Each end of our pool cleaner has an outlet whose jet drives it. You design the piece between pump chamber and open water. Datum: the pump's axis at the height of the chamber port's sill.

- Chamber: inner radius 41.2, outer radius 43.7. Its port is 38.2 wide and open at the foot, where your floor makes the sill. Its flat roof is 41 up and reaches 68 out over your piece, with screw holes (2.9 screws) at 55 out, 24.2 to each side.
- Flap: 37.2 wide, 2 thick, reaching 43.8 from its pin's axis. The pin is 3 mm thick and 43.2 long, at 68 out and 37.5 up. It rests shut and swings up.
- Cover above: an opening from 71 to 111 out, 39 to each side. Its underside follows an arc of 215 radius, centred 22 behind the axis and 156 below the sill. Your face shows there and should leave no gap.

1.8 L/s must leave about 15° above level, smoothly. The face is in the sun. 60,000 a year.

The jet's direction comes from the duct's floor. It runs level to 46 mm out, then rises straight to the edge of the flap's seat, 16.4 mm up at 103 out: 16.4 over 57 is 16°, still about 15°. A ramp that ended 15.1 mm up would come nearer, at 14.8°, but the seat would then stand 1.3 mm up across its end and break up the flow. The duct is 38.2 wide, like the port, with 2.5 mm walls.

The visible face follows the cover's arc and runs 1.2 mm under the opening's edges, so that no gap shows. A seat 2 mm deep lets the shut flap lie flush. From 105 to 106.8 out it would leave only 0.5 mm of the face's 2.5, too thin to fill well or to take a knock. The face is therefore 1.5 mm thicker underneath from 103 to 108 out, as wide as the duct with its walls. That leaves 2 mm under the seat.

The chamber's roof also closes the duct. That leaves the piece open at the top, and the mould's core lifts straight out. The flap's pin drops into two notches, 3.4 mm wide. The roof ends right over the pin's axis and leaves 3.5 mm to the face's edge, so the 3 mm pin is sure to stay in only once the cover lies over it. No other part is needed. Two bosses take the screws from above. The inner end is cut to a radius of 43.85 and fits round the chamber; only the floor runs on through the port, to a radius of 41.2. ASA is chosen for the sun.

The part in CadQuery (millimetres):

```python
"""Outlet bezel. X points outward from the pump's axis and Z up; the port's sill lies at Z = 125."""

import math
import cadquery as cq

DRAFT = 1.0
DEEP_DRAFT = 0.6  # on ribs, bores and tall thin walls
WALL = 2.5
PILOT = 2.3
BOSS = 6.5
WINDOW_X = (71, 111)
WINDOW_HALF = 39
WINDOW_R = (7, 14)
BEZEL_CENTRE, BEZEL_R = (-22, -31), 215  # the arc that the bezel's face follows, in x and z
DUCT_HALF, DUCT_FLOOR_Z, RAMP_X = 19.1, 125, 46  # the floor rises straight to the lip
FLAP_TIP_X = 106.6
FLAP_T = 2
FLAP_CORNER = 2.5
FLAP_HINGE = (68, 162.5)
FLAP_PIN_D = 3
BEZEL_SCREW = (55, 24.2)
CHAMBER_Z = (122.5, 166)
CHAMBER_R = 41.2


def slope(degrees):
    return math.tan(math.radians(degrees))


def peg(x, y, d, z0, z1, draft=DRAFT):
    height = abs(z1 - z0)
    direction = cq.Vector(0, 0, 1 if z1 > z0 else -1)
    cone = cq.Solid.makeCone(d / 2, d / 2 - height * slope(draft), height, cq.Vector(x, y, z0), direction)
    return cq.Workplane(obj=cone)


def pilot(x, y, z0, z1, d=PILOT):
    """The hole for a thread-forming screw: it has its size half way along the thread."""
    return peg(x, y, d + 0.1, z0, z1, DEEP_DRAFT)


def block(x0, x1, y0, y1, z0, z1, draft=DRAFT, r=0):
    lean = abs(z1 - z0) * slope(draft)
    sections = []
    for z, less in ((0, 0), (z1 - z0, lean)):
        section = cq.Sketch().rect(x1 - x0 - 2 * less, y1 - y0 - 2 * less)
        if r:
            section = section.vertices().fillet(r - less).reset()
        sections.append(section.moved(cq.Location(cq.Vector(0, 0, z))))
    return (
        cq.Workplane("XY", origin=((x0 + x1) / 2, (y0 + y1) / 2, z0))
        .placeSketch(*sections)
        .loft(ruled=True)
    )


def window(grow=0):
    """The outlet's recess in plan, at the +X end, drawn about its centre."""
    return (
        cq.Sketch()
        .rect(WINDOW_X[1] - WINDOW_X[0] + 2 * grow, 2 * (WINDOW_HALF + grow))
        .vertices("<X")
        .fillet(WINDOW_R[0] + grow)
        .reset()
        .vertices(">X")
        .fillet(WINDOW_R[1] + grow)
        .reset()
    )


def under_bezel(lift=0, half=60):
    """All that lies under the bezel's face, raised by lift."""
    x, z = BEZEL_CENTRE
    return cq.Workplane("XZ", origin=(x, 0, z)).circle(BEZEL_R + lift).extrude(half, both=True)


def bezel_z(x, lift=0):
    return BEZEL_CENTRE[1] + math.sqrt((BEZEL_R + lift) ** 2 - (x - BEZEL_CENTRE[0]) ** 2)


def duct(grow=0, start=30):
    """The water's way from the chamber to the flap, which it leaves 16 degrees above level."""
    floor, lip_x = DUCT_FLOOR_Z - grow, FLAP_TIP_X - 3.5 + grow * 0.8
    lip = (lip_x, bezel_z(FLAP_TIP_X - 3.5, 0.05 - FLAP_T) - grow * 0.8)  # a hair above the flap's seat, which trims the ramp's end
    half = DUCT_HALF + grow
    return (
        cq.Workplane("XZ")
        .polyline([(0, floor), (RAMP_X, floor), lip, (lip_x + 1, 175), (0, 175)])
        .close()
        .extrude(30, both=True)
        .intersect(block(start, 130, -half, half, CHAMBER_Z[1] + 10, 115, DEEP_DRAFT))
    )


top, (pin_x, pin_z), neck = CHAMBER_Z[1], FLAP_HINGE, WINDOW_X[0] - 2.6

bezel = (
    cq.Workplane("XY", origin=(sum(WINDOW_X) / 2, 0, 130))
    .placeSketch(
        window(1.2),
        window(1.2 - 40 * slope(DEEP_DRAFT)).moved(cq.Location(cq.Vector(0, 0, 40))),
    )
    .loft(ruled=True)
    .intersect(under_bezel())
    .cut(under_bezel(-WALL, 70))
)
bezel = bezel.union(duct(WALL, neck - 2).intersect(under_bezel(-0.6)))

half = DUCT_HALF + WALL
bezel = bezel.union(
    block(FLAP_TIP_X - 5, FLAP_TIP_X + 2, -half, half, top + 10, 115, DEEP_DRAFT)
    .intersect(under_bezel(-0.6))
    .cut(under_bezel(-WALL - 1.5, 70))
)  # thickens the face under the flap's seat
bezel = bezel.union(duct(WALL).intersect(block(30, neck, -30, 30, 115, top, DEEP_DRAFT)))
for s in (1, -1):
    bezel = bezel.union(peg(BEZEL_SCREW[0], s * BEZEL_SCREW[1], BOSS + 0.5, top, top - 10))

bezel = bezel.cut(duct(start=20))
bezel = bezel.cut(
    block(neck, FLAP_TIP_X + 0.6, -DUCT_HALF, DUCT_HALF, top + 10, 130, DEEP_DRAFT, FLAP_CORNER + 0.9)
    .cut(under_bezel(-FLAP_T))
)  # the flap's seat

sill = block(0, 60, 0.6 - DUCT_HALF, DUCT_HALF - 0.6, CHAMBER_Z[0] - 2, DUCT_FLOOR_Z + 1, 0)
bezel = bezel.cut(
    peg(0, 0, 2 * (CHAMBER_R + WALL) + 0.3, CHAMBER_Z[0] - 1, top + 1, DEEP_DRAFT).cut(sill)
).cut(peg(0, 0, 2 * CHAMBER_R, CHAMBER_Z[0] - 1, top + 1, DEEP_DRAFT))

pin = cq.Workplane("XZ", origin=(pin_x, 0, pin_z)).circle((FLAP_PIN_D + 0.4) / 2).extrude(25, both=True)
bezel = bezel.cut(pin).cut(block(pin_x - 1.7, pin_x + 1.7, -25, 25, pin_z, top + 1, -DRAFT))
for s in (1, -1):
    bezel = bezel.cut(pilot(BEZEL_SCREW[0], s * BEZEL_SCREW[1], top, top - 11))

result = bezel
```
